An elbow's plastic ball has two cable holes in its front, and only one is used. Please design what shuts the other against dirt. It should look tidy, and a fitter should be able to push it in by hand.

The hole is 5 mm across and runs straight back. The ball's surface is curved there, so it lies 22° off square to the hole. The wall measures 2.1 mm along the hole. Metal begins 0.4 mm behind the wall and follows roughly the same slope. The blank may stand out by up to 0.5 mm. It carries no load, but meets sweat and rain. 1,500 a year.

A soft plug needs no clip and no glue. I mould it in TPE, 5.3 mm across, so it grips the 5 mm hole by 0.15 mm a side.

A plug with square ends would stand out on one side and sink in on the other. Both faces therefore slope by 22°, with the ball. Between them it is 2.4 mm thick, which is 2.6 mm along the hole. Rubber keeps its volume, so the tight hole squeezes it up to 12% longer, to 2.9 mm. Pushed in until it rests on the metal, it fills the 2.1 mm wall and the 0.4 mm gap behind, and stands out by about 0.4 mm at most. The outer edge is rounded by 0.5 mm. The mould parts along the sloping back, so no line shows in front.

The part in CadQuery (millimetres):

```python
"""Hole blank. Its faces slope with the ball's front; z = 0 is the middle of the outer one."""

import math
import cadquery as cq

COLLAR_TOP_R = 33.5
PORT_Y = 12.5
PORT_D = 5
SOFT_GRIP = 0.15

slope = math.degrees(math.asin(PORT_Y / COLLAR_TOP_R))
slab = (
    cq.Workplane("XY")
    .box(10, 10, 2.4)
    .translate((0, 0, -2.4 / 2))
    .rotate((0, 0, 0), (1, 0, 0), slope)
)

result = (
    cq.Workplane("XY")
    .cylinder(10, PORT_D / 2 + SOFT_GRIP)
    .intersect(slab)
    .faces(">Z")
    .edges()
    .fillet(0.5)
)
```
